Please design the bottom side member of a welded steel pedestal that carries a robot arm. Left and right should be the same piece: 100 a year.

All distances run forward from the pedestal's rear face, along the member's centreline.

- Legs, 40 mm square, stand on top at 20, 835 and 995 mm.
- Feet, 44 mm square, are joined below at 200 and 945 mm. An M10 bolt comes up through each and ends 1 mm above it.
- A 40 mm square cross member butts against the inner side at 20 mm.
- A shelf rests on top from 460 to 620 mm.
- The front end meets a post's flat face at 1,097 mm. This face is 40 mm wide and stands at 45° in plan, so that the inner side is the shorter.

The leg at 835 presses with up to 600 N, the one at 20 with 300 N. Water drips through.

Legs and cross member are 40 mm square, so the sill is 40 x 40 x 2 mm tube in S235: the walls line up for welding and the shelf gets a flat seat.

The leg at 835 mm stands 110 mm from one foot and 635 from the other. That gives 600 × 110 × 635 / 745 = 56 N m, or about 16 MPa. The rear leg overhangs its foot by 180 mm: 54 N m, and about 20 MPa where the bolt hole weakens the tube. The wall is therefore set by welding and handling, not by strength.

The front end is sawn at 45° and lies against the post's face. The cut is 40 × √2 = 57 mm wide and the face only 40, so both side walls stand past its edges by at least 4 mm, and only the upper and lower walls are welded to it. The sums above let the feet carry the legs' whole load, so these two seams will do. The slots beside the post stay open as drains. The rear end is square. An 11 mm hole over each foot gives the bolt's tip room. The holes go through both walls, so the tube can be turned over and the same piece fits left and right. It is powder coated with the finished frame.

Left open, the upper holes would let the dripping water fall into the tube, where the powder hardly reaches, and it would stand round the bolts' tips, because foot and bolt close the holes below. Each upper hole therefore gets a rubber plug for an 11 mm hole, two to a sill. They are pressed in after coating, since the oven would spoil them.

The model, in CadQuery:

```python
"""Low sill, as it lies on the right. x runs to the rear, with the pedestal's rear face at x = 440; +y is the inner side."""

import math
import cadquery as cq

SHEET = 2
CLEAR = {2.5: 2.9, 3: 3.4, 4: 4.5, 5: 5.5, 6: 6.6, 8: 9, 10: 11, 14: 15.5}  # clearance holes
CROSS_Y = (240, 505, 665, 925)
PEDESTAL_W = 486
PEDESTAL_Y1 = 440
POST_TUBE = (40, 40, 2)
SILL_TUBE = POST_TUBE
POST_X = 206
POST_Y = -670
POST_FACE = POST_TUBE[0] / math.sqrt(2)  # along x or y from a post's axis to its slanted faces
SILL_X = PEDESTAL_W / 2 - SHEET - SILL_TUBE[0] / 2
SILL_Y0 = POST_Y + POST_FACE + POST_X - SILL_X
TOWER_BOLT_Y = (-CROSS_Y[1], CROSS_Y[0])


def tube(section, x0, x1, mitres=(0, 0)):
    """Hollow section along x; a mitre of 1 or -1 leans that end 45 degrees in plan."""
    w, h, wall = section
    length = x1 - x0 + 2 * w
    profile = cq.Workplane("YZ", origin=(x0 - w, 0, 0))
    bore = profile.rect(w - 2 * wall, h - 2 * wall).extrude(length).edges("|X").fillet(wall)
    body = profile.rect(w, h).extrude(length).edges("|X").fillet(2 * wall).cut(bore)
    plan = (
        cq.Workplane("XY")
        .polyline([
            (x0 - mitres[0] * w, -w),
            (x1 - mitres[1] * w, -w),
            (x1 + mitres[1] * w, w),
            (x0 + mitres[0] * w, w),
        ])
        .close()
        .extrude(h, both=True)
    )
    return body.intersect(plan)


def make_low_sill():
    bolt_holes = (
        cq.Workplane("XY")
        .pushPoints([(y, 0) for y in TOWER_BOLT_Y])
        .circle(CLEAR[10] / 2)
        .extrude(SILL_TUBE[1], both=True)
    )
    return tube(SILL_TUBE, SILL_Y0, PEDESTAL_Y1, (1, 0)).cut(bolt_holes)  # a bolt's tip stands in each lower one; a rubber plug closes each upper one after coating


result = make_low_sill()
```
